Background: a 5 kg drone lands on grass, and its two narrow feet on each side would dig in. A runner on each side joins them.

- Each runner is held by two open clips, 103 mm apart and 11 mm wide. The clips are made for an 8 mm round, with seats of 7.8 and 7.9 mm that spring open.
- The owner pushes it in endwise and slides it fore and aft to suit the load. It must stay in both clips over at least 50 mm of travel each way.
- In a hard landing one end may take 37 N upward.
- It has to be light, cheap and weatherproof.
- 4,000 a year.

A plain tube does everything asked here. It is drawn aluminium 6061-T6, 8 mm outside and 5 mm inside, sawn to length and anodised. Chamfered outer edges help it into the clips.

The length is 250 mm. The clips' outer faces are 114 mm apart, so the runner can slide (250 - 114) / 2 = 68 mm each way from the middle with both clips still full.

The worst load comes when it is pushed right out to one end. It then overhangs by 136 mm, and 37 N at the tip gives 5.0 N m. With a section modulus of 42.6 mm³ that is 118 MPa, less than half the yield of about 275 MPa. There is no stop or hole, so it can go in from either end.

CAD program (build123d, mm):

```python
"""Skid."""

from build123d import *

EDGE_BREAK = 0.3
SKID_D = 8
SKID_BORE = 5
SKID_L = 250
d = SKID_D
bore = SKID_BORE
length = SKID_L

with BuildPart() as piece:
    with BuildSketch(Plane.YZ):
        Circle(d / 2)
        Circle(bore / 2, mode=Mode.SUBTRACT)
    extrude(amount=length)
    chamfer(piece.edges().filter_by(GeomType.CIRCLE).group_by(SortBy.RADIUS)[-1], EDGE_BREAK)

result = piece.part
```
